Lower half of a clamp that fixes a trailer mover to a drawbar; 1,000 a year, left outdoors on the trailer.

Datum: the tube's axis and the clamp's middle, in mm.

- Tube: 70 in diameter, steel, 250 of clear length; it may not be drilled.
- The upper half is drawn down by four M10 bolts at ±56 across, ±83 along. Each is tightened to about 6 kN, and the halves must not meet before they grip.
- Two M8 bolts press on the tube from below as a further lock. Their nuts, 14 across flats, sit on this part.
- A bracket joined underneath takes up 46 each side of the middle along the tube. A tongue passes 41 below the axis.
- Loads from the bracket: 2,943 N vertically, 218 N m twisting round the tube, and 2,850 N along it, acting 139 below the axis.

The shell is formed from 5 mm S355 sheet: laser cut, flanged and rolled to the tube's 35 mm radius. It is 202 mm long and 135 wide, and touches the tube over about 128°.

It is 30 mm deep inside, so its flanges stop 5 mm short of the axis and leave room to tighten. The underside lies 40 mm below the axis, 1 clear of the tongue. Flat flanges 24 mm wide seat the M10 bolts.

The pull along the tube tips the clamp with 396 N m. Over bolts 166 mm apart that is 2.4 kN, against 12 kN of preload per pair. The M8 holes, 76 mm from the middle, clear the bracket and lie close to the M10 bolts that take their thrust.

Bending by the bolts sets the thickness. In 4 mm sheet, two bolts would bend each flank with 12,000 × 22.5 / (202 × 4² / 6) = 501 MPa, above yield though below the fully plastic 533. It would take a small set, and 7% more pull would fold it, while tightening by torque scatters by about a quarter. So the sheet is 5 mm. That brings 12,000 × 22.25 / (202 × 5² / 6) = 317 MPa, or 396 with a quarter more pull, which can still leave a slight set but stays well below the fully plastic 533.

The upper half has the same section and takes the same pull, so its designer is asked for 5 mm sheet too. Both flanges, the 10 mm between them and a 10 mm lock nut then take up 30 mm, so the M10 bolts are to be 35 long. The bracket's designer is asked to cut its edges back by 1 mm where they meet this shell, which keeps the tube's axis at its height.

CAD program (build123d, mm):

```python
"""Lower shell, drawn upside down: z = 0 is the flanges' face towards the upper half, and the tube's axis runs along y at z = -5."""

import math
from build123d import *

tube_d = 70
shell_t, shell_length, shell_width, shell_depth, shell_bend_r, shell_flat = 5, 202, 135, 30, 6, 4.5
clamp_bolts = [(sx * 56, sy * 83) for sx in (-1, 1) for sy in (-1, 1)]  # 12 N m each on top of the lock nut's own running torque
set_bolt_ys = (-76, 76)
CLEARANCE = {3: 3.4, 4: 4.5, 5: 5.5, 6: 6.6, 8: 9, 10: 11}


def sin(angle):
    return math.sin(math.radians(angle))


def cos(angle):
    return math.cos(math.radians(angle))


def bent_section(start, heading, runs, t, plane):
    """The section of a bent strip. Runs follow its right-hand face: a length, or (angle, inner radius), positive to the left."""
    at, edges = Vector(*start), ([], [])
    for run in runs:
        along, left = Vector(cos(heading), sin(heading)), Vector(-sin(heading), cos(heading))
        if isinstance(run, tuple):
            angle, radius = run
            centre = at + left * (radius + t if angle > 0 else -radius)
            for face, point in zip(edges, (at, at + left * t)):
                face.append(Edge.make_three_point_arc(*(centre + (point - centre).rotate(Axis.Z, angle * k / 2) for k in range(3))))
            at, heading = edges[0][-1] @ 1, heading + angle
        else:
            for face, point in zip(edges, (at, at + left * t)):
                face.append(Edge.make_line(point, point + along * run))
            at += along * run
    ends = [Edge.make_line(edges[0][k] @ u, edges[1][k] @ u) for k, u in ((0, 0), (-1, 1))]
    return plane * Face(Wire([*edges[0], *edges[1], *ends]))


shell_swing = tube_d / 2 + shell_bend_r + shell_t
shell_angle = math.degrees(math.acos((shell_swing - shell_depth) / math.hypot(shell_swing, shell_flat)) - math.atan2(shell_flat, shell_swing))
shell_flange = shell_width / 2 - shell_swing * sin(shell_angle) - shell_flat * cos(shell_angle)
shell_runs = [shell_flange, (shell_angle, shell_bend_r), shell_flat, (-2 * shell_angle, tube_d / 2), shell_flat, (shell_angle, shell_bend_r), shell_flange]


def make_upper_shell():
    with BuildPart() as shell:
        extrude(bent_section((-shell_width / 2, 0), 0, shell_runs, shell_t, Plane.XZ), shell_length / 2, both=True)
        with Locations(*clamp_bolts):
            Hole(CLEARANCE[10] / 2, shell_t)
    return shell.part


with BuildPart() as shell:
    add(make_upper_shell())
    with Locations(*[(0, y, shell_depth) for y in set_bolt_ys]):
        Hole(CLEARANCE[8] / 2, 2 * shell_t)

result = shell.part
```
